Two short beams in the top frame of a towing rig's tower carry the guide plate for a sliding post. We need two a year.

Take the rear end as datum. It butts against a cross tube of painted mild steel, 60 mm high, and the tops are flush. At the front, from 184 to 192 mm, the beam rests on a steel bar whose upper edge is 60 mm below the top. It may not pass 195 mm. The guide plate lies on top and takes M6 screws on the centreline at 26 and 174 mm.

The post's side passes 20 mm from the centreline, so keep clear of it. When a dropped hull lands, each beam takes about 2.3 kN downwards near mid-length. The place is indoors but gets spray.

The beam is supported at both ends, so 2.3 kN in the middle of a 188 mm span gives 108 N m. A 30 × 60 × 3 tube with rounded corners has a section modulus of 7,100 mm³ in that direction, which makes 15 MPa. Strength is no problem, so the neighbours choose the section: 60 mm fills the height between guide plate and bar, and 30 mm leaves 5 mm to the moving post.

I use S235, because it welds straight to the steel cross tube and takes the same paint. The piece is sawn square to 192 mm, flush with the front of the bar. Two 6.6 mm holes go right through from top to bottom, so that long screws can be nutted underneath where a spanner reaches. They are near the ends, away from the highest bending. A 5 mm vent is drilled in the underside.

CAD program (build123d, mm):

```python
"""Upper bearer."""

from build123d import *

Y = Vector(0, 1, 0)
SIDES = (-1, 1)
LOW, HIGH = (Align.CENTER, Align.CENTER, Align.MIN), (Align.CENTER, Align.CENTER, Align.MAX)
CLEAR = {3: 3.4, 4: 4.5, 5: 5.5, 6: 6.6, 8: 9}
POST_Y = 120  # the heave and yaw axis
TOWER_L = 520
TUBE, RUNG_H, TUBE_WALL, TUBE_R, VENT_D = 40, 60, 3, 4, 5
INNER_Y = TOWER_L / 2 - TUBE
BEARER_W = 30
PULLEY_PLATE_Y = 28
GUIDE_BOLT_Y = 74


def facing(point, way, x_way=None):
    """A place at point whose z looks along way."""
    return Location(Plane(point, x_dir=x_way, z_dir=way))


def drill(points, way, d, depth=None, blind=False):
    """Holes from the face that looks along way: right through, through one wall of that depth, or blind with the drill's point."""
    with Locations(*[facing(p, way) for p in points]):
        if depth is None:
            Hole(d / 2)
        else:
            Cylinder(d / 2, depth, align=HIGH, mode=Mode.SUBTRACT)
    if blind:
        with Locations(*[facing(Vector(p) - way * depth, -way) for p in points]):
            Cone(d / 2, 0, 0.3 * d, align=LOW, mode=Mode.SUBTRACT)


def tube(w, h, wall, r, length):
    with BuildPart() as part:
        with BuildSketch():
            RectangleRounded(w, h, r) if r else Rectangle(w, h)
            RectangleRounded(w - 2 * wall, h - 2 * wall, r - wall, mode=Mode.SUBTRACT) if r > wall else Rectangle(w - 2 * wall, h - 2 * wall, mode=Mode.SUBTRACT)
        extrude(amount=length)
    return part.part


def rung(length, width=TUBE):
    """A tube of a frame, along z and standing on its -y side, with a vent."""
    with BuildPart() as part:
        add(tube(width, RUNG_H, TUBE_WALL, TUBE_R, length))
        drill([(0, -RUNG_H / 2, length / 2)], -Y, VENT_D, TUBE_WALL)
    return part.part


length = INNER_Y - PULLEY_PLATE_Y

with BuildPart() as part:
    add(rung(length, BEARER_W))
    drill([(0, RUNG_H / 2, INNER_Y - POST_Y + s * GUIDE_BOLT_Y) for s in SIDES], Y, CLEAR[6])

result = part.part
```
